A bedside cabinet needs a cross piece at the top of its rear. It ties the two sides, holds down the rear of the top board, and takes the straps that secure the cabinet to a wall.

Datum: the cabinet's middle (x) and the underside of the top board.

- Sides: inner faces at x -168 and 168.
- Top board: solid wood, 22 mm thick, lying on this piece and fastened at x -120 and 120. It may shift about 0.5 mm forwards or back as humidity changes.
- Back panel: 4 mm thick, flat against the rear face, fastened at x -140, 0 and 140, 13 mm below the datum.
- Wall straps: at x -90 and 90, 13 mm below the datum, outside the back panel; each pulls straight back with 300 N.
- Books 210 mm tall stand on a shelf 264 mm below the datum and must pass underneath.
- Quantity: 1,200 a year.

The strap pull sets the section. Each strap gets a 4 mm wood screw in a pilot hole 35 mm deep, so I make the rail 40 mm from front to back, which leaves 5 mm in front of the hole. It is 26 mm high, so 238 mm stays free for the books. With both straps pulling, it bends at about 4 MPa (300 N × 78 mm on the drilled section).

It is a planed beech strip, 336 mm long, with two 8 mm dowel holes in each end, bored in a jig. One hole is 3 mm lower than the other, so the rail can't be fitted the wrong way round.

The screws for the top come up from below through 5.5 mm holes. A 4 mm screw has 0.75 mm to move each way there, which covers the top's shift. Counterbores 12 mm wide and 5 mm deep hide the heads and leave the washers room to slide. Three smaller pilots in the rear face take the back panel.

The model, in CadQuery:

```python
"""Back rail. The origin is the rail's centre, 13 mm below the underside of the top board; +y points to the rear, +z up."""

import cadquery as cq

INNER = 336
HALF = INNER / 2
GLUE_ROOM = 0.5
EASE_R = 1
RAIL_W = 40
RAIL_H = 26
DOWEL_D, DOWEL_L = 8, 32
DOWEL_DEPTH = DOWEL_L / 2 + GLUE_ROOM
PILOT = {3: 2.1, 3.5: 2.5, 4: 2.8}
PILOT_DEPTH = 16
RAIL_PILOT_DEPTH = 35
COUNTERBORE_D = 12
RAIL_SEAT = 5
WIDE_HOLE = 5.5
RAIL_DOWELS = [(-10, 0), (10, -3)]
TOP_SCREWS, BACK_SCREWS = (-120, 120), (-140, 0, 140)
STRAPS = (-90, 90)


def rail(width, height, dowels, screw_hole=None):
    """A planed strip, dowelled at both ends; with screw_hole, the top is screwed on through it."""
    part = cq.Workplane("XY").box(INNER, width, height).edges("|X").fillet(EASE_R)
    dowel_holes = (
        cq.Workplane("YZ", origin=(HALF - DOWEL_DEPTH, 0, 0))
        .pushPoints(dowels)
        .circle(DOWEL_D / 2)
        .extrude(DOWEL_DEPTH)
    )
    part = part.cut(dowel_holes).cut(dowel_holes.mirror("YZ"))
    if screw_hole:
        part = (
            part.faces("<Z")
            .workplane(origin=(0, 0, 0))
            .pushPoints([(x, 0) for x in TOP_SCREWS])
            .cboreHole(screw_hole, COUNTERBORE_D, RAIL_SEAT)
        )
    return part


result = (
    rail(RAIL_W, RAIL_H, RAIL_DOWELS, WIDE_HOLE)
    .faces(">Y")
    .workplane(origin=(0, 0, 0))
    .pushPoints([(x, 0) for x in BACK_SCREWS])
    .hole(PILOT[3], PILOT_DEPTH)
    .pushPoints([(x, 0) for x in STRAPS])
    .hole(PILOT[4], RAIL_PILOT_DEPTH)
)
```
